A bright cap hides the screw in the middle of each propeller on a toy quadcopter, and is the highest point of the craft. The propeller's polypropylene hub is 8.7 mm across at its top. From its top face, the datum, a 6.6 mm round recess, its mouth bevelled 0.15 mm wide and 0.3 mm deep, goes 2.35 mm deep, and a screw head 2.7 mm across stands 1.16 mm up from its floor. A notch 4 mm wide and 0.6 mm deep crosses the hub's face. The cap must stay on at 5,000 rpm and in a tumble, yet lift with a fingernail in that notch when the propeller is changed. A child's thumb may push on it with 50 N, and it may stand up to 10 mm above the hub. Production takes 400,000 a year, four to a craft.

The cap should look like metal, so it is ABS, which takes chrome plating well. It is moulded with its gate on the spigot, where it is hidden.

The outside is a half ball, 8.2 mm across: smooth for a thumb, and about 0.25 mm inside the hub's rim all round. Its flat shoulder rests on the hub, so a 50 N push goes into the rim at about 5 MPa and not into the press fit.

The spigot is 6.4 mm across and 2.1 mm long, loose in the recess. Six narrow ribs on it stand 0.04 mm proud of the recess's wall and, plated and harder than the hub, press into its polypropylene as the cap goes in. That is a press of only 0.08 mm across, which the usual ±0.05 mm on each part could use up, so the recess and the ribs must both be held to ±0.03 mm. The ribs' size is that over the plating: they are moulded smaller by its thickness, about 0.03 mm a side. They are weak enough to let go when a nail lifts the edge. Each rib is sloped at its lower end to start easily.

The spigot is hollow, because the screw's head stands higher than the spigot's end. The hollow runs on into the dome, so that no solid lump is left to sink. The wall is about 0.9 mm round the spigot and 1.25 mm at the crown. It is thickest just above the shoulder, 1.85 mm, and is fed there through the thinner spigot, so the first mouldings must be checked for sinks before they are plated.

CAD program (OpenSCAD, mm):

```openscad
// Hub cap.

$fn = 96;

ABS_WALL = 0.9;
PLAY = 0.1;
LEAD_IN = 0.3;
CAP_D = 8.2;
CAP_SPIGOT_D = 6.6;
CAP_SPIGOT_H = 2.1;
// the spigot is loose in the hub, and only its ribs grip
CAP_RIBS = 6;
CAP_RIB_ARC = 14;
CAP_PRESS = 0.08;

r = CAP_SPIGOT_D / 2 - PLAY;
crest = (CAP_SPIGOT_D + CAP_PRESS) / 2;
hollow = r - ABS_WALL - 0.05;
foot = 0.1 - CAP_SPIGOT_H;
eps = 0.01;

function quarter_arc(radius, z = 0) =
    [for (i = [0 : $fn / 4]) [radius * cos(i * 360 / $fn), z + radius * sin(i * 360 / $fn)]];

function reversed(points) = [for (i = [len(points) - 1 : -1 : 0]) points[i]];

module crush_rib() {
    rotate_extrude(angle = CAP_RIB_ARC)
        polygon([
            [r - 0.1, foot],
            [crest, foot + 2 * LEAD_IN],
            [crest, eps],
            [r - 0.1, eps]
        ]);
}

module cap() {
    rotate_extrude()
        polygon(concat(
            quarter_arc(CAP_D / 2),
            reversed(quarter_arc(hollow, 0.6)),
            [[hollow + 0.05, -CAP_SPIGOT_H], [r, -CAP_SPIGOT_H], [r, 0]]
        ));
    for (i = [0 : CAP_RIBS - 1])
        rotate([0, 0, i * 360 / CAP_RIBS])
            crush_rib();
}

cap();
```
